This part carries one lower hitch pin of a 200 kg tractor-mounted sensor carrier, one on each side, four a year. Measure from the pin's axis. The base's steel side is flat from 82 mm below to 38 mm above, and its front end stops 80 mm behind the pin. That side is two tubes: a cross member 45 mm square at the front end, from 7 mm below upward, and a long rail under it. The pin has an M20 shank with a nut inboard, and a 34 mm collar that bears on your outer face. The tractor's ball sits 51.5 mm outboard of the base's side. At rest it pushes back with 1.2 kN and lifts with 1 kN; bounces swing both by half either way. A stabiliser chain's 19 mm shackle pin also needs a hole 45 mm behind the pin. Mud and rain.

The ball stands well outboard, so the push bends the plate sideways, and that sets the thickness. I choose 12 mm S355, 84 mm high. From the ball to the plate's middle is 45.5 mm, and the push swings by 1.2 kN, so the range is 1200 × 45.5 / (84 × 12² / 6) = 27 MPa. At the first weld the lift adds 1000 × 80 / (12 × 84² / 6) = 6. I hold welds to 41. A 10 mm plate would reach 47. At the chain's hole the push alone makes 36 MPa, in plain unwelded steel.

The plate laps the base by 45 mm. It covers the cross member's end and reaches 35 mm down the rail, so its welds tie both tubes. Forward it runs straight to a round nose of 42 mm radius about the pin.

The outline and the 20 mm chain hole are laser cut. The pin's 21 mm hole is drilled, for a clean seat. The plate is powder coated with the frame.

The model, in CadQuery:

```python
"""Hitch plate. The pin's axis is z, which points outboard from the base's side at z = 0; x points forward, and y up on the right side, down on the left. The plate is the same either way up."""

import math
import cadquery as cq

CLEAR = {3: 3.4, 4: 4.5, 5: 5.5, 6: 6.6, 8: 9, 20: 21}  # clearance holes, ISO 273
caster_h = 155
base_l = 980
tube_r = 4
rail_h = 75
post_w = 45
pad_t = 8
rail_z = caster_h + pad_t
rail_top = rail_z + rail_h
cross_top = rail_top + post_w
hitch_y, hitch_z, hitch_t, hitch_r = 1060, 245, 12, 42
spare_hole_d, spare_hole_y = 20, -45
pin_thread = 20


def polar(radius, angle):
    return radius * math.cos(math.radians(angle)), radius * math.sin(math.radians(angle))


def lug_outline(root, root_h, radius):
    """A lug that runs from its root, at x = root, to a round nose about the origin."""
    reach = math.hypot(root, root_h / 2)
    x, y = polar(radius, math.degrees(math.atan2(root_h / 2, root) - math.acos(radius / reach)))
    return (
        cq.Workplane("XY")
        .moveTo(x, y)
        .lineTo(root, root_h / 2)
        .lineTo(root, -root_h / 2)
        .lineTo(x, -y)
        .threePointArc((radius, 0), (x, y))
        .close()
    )


plate = (
    lug_outline(base_l - post_w - hitch_y, 2 * (cross_top - hitch_z) + 2 * tube_r, hitch_r)
    .extrude(hitch_t)
    .faces(">Z")
    .workplane(origin=(0, 0, 0))
    .pushPoints([(0, 0)])
    .hole(CLEAR[pin_thread])
    .pushPoints([(spare_hole_y, 0)])
    .hole(spare_hole_d)  # for the stabiliser chain
)

result = plate
```
